A robot's wrist swings between the two cheeks of a fork, driven and located endways by a reducer in one cheek; this part is the pivot in the other. Measured inward from that cheek's outer face, the cheek is 17 mm thick with a 56 mm bore and four M4 threads on a 72 mm circle, and the wrist holds a ball bearing of 50 x 65 x 7 mm from 20 to 27 mm. The pivot goes in from outside, a motor's leads and its 11 mm plug pass through its middle, the wrist turns ±125°, the fork can put 160 Nm across the two supports, which stand 100 mm apart, and a cover leaves a space 110 mm across and 25 mm deep outside the cheek; 60 a year.

Load hardly matters here. The worst radial force is 160 Nm / 0.1 m = 1.6 kN, acting 7 mm beyond the pilot. On a 50 mm journal with a 38 mm bore that is 1.4 MPa. So the bore is made as wide as the leads and plug like, and its outer mouth opens to 44 mm.

What matters is that journal and pilot run true to each other. The part is turned from C45 bar, with both seats cut in one chucking. The pilot is 55.96 mm for the 56 mm bore. The journal is 49.98 mm, held between 49.975 and 49.985 mm to slide in the bearing, and ends level with it at 27 mm.

The reducer already fixes the wrist endways. The 54 mm shoulder therefore stops 0.4 mm short of the bearing; touching it, the two would fight over the position. A pressed journal would let them fight despite that gap: the bearing's bore is 49.988 to 50 mm, so a journal of 50.01 mm would grip it by 0.01 to 0.022 mm, and pushing the pivot home would load the balls and the reducer endways. So the journal slides in the bearing with 0.003 to 0.025 mm of play, and only the wrist grips the bearing. The flange, 84 x 5 mm, carries four 4.5 mm holes and fits under the cover.

The model, in CadQuery:

```python
"""Trunnion."""

import cadquery as cq

WRIST_BOX_Y = 68
WRIST_HALF = 48
WRIST_BEARING, TRUNNION = (50, 65, 7), dict(flange=84, t=5, circle=72, pilot=56, bore=38, shoulder=54)  # 61810 bearing
CLEAR = {3: 3.4, 4: 4.5, 5: 5.5, 6: 6.6, 8: 9, 10: 11, 12: 13.5, 20: 22}
FIT = 0.04


def trunnion_profile():
    """Outside, from the journal's end to the flange, which lies on z = 0. The reducer locates the wrist, so the journal slides in the bearing and the shoulder stands off it."""
    t, inner, shoulder = TRUNNION, WRIST_HALF - WRIST_BEARING[2] - WRIST_BOX_Y, WRIST_HALF - WRIST_BOX_Y + 0.4
    journal = WRIST_BEARING[0] - FIT / 2  # 49.975 to 49.985
    return [
        (journal - 1, inner),
        (journal, inner + 0.5),
        (journal, shoulder),
        (t["shoulder"], shoulder),
        (t["shoulder"], shoulder + 2),
        (t["pilot"] - FIT, shoulder + 3),
        (t["pilot"] - FIT, 0),
        (t["flange"], 0),
        (t["flange"], t["t"]),
    ]


t, profile = TRUNNION, trunnion_profile()
points = [(t["bore"], profile[0][1]), *profile, (t["bore"] + 6, t["t"]), (t["bore"], t["t"] - 3)]

result = (
    cq.Workplane("XZ")
    .polyline([(d / 2, z) for d, z in points])
    .close()
    .revolve(360, (0, 0), (0, 1))
    .faces(">Z")
    .workplane(origin=(0, 0, t["t"]))
    .polarArray(t["circle"] / 2, 45, 360, 4)
    .hole(CLEAR[4])
)
```
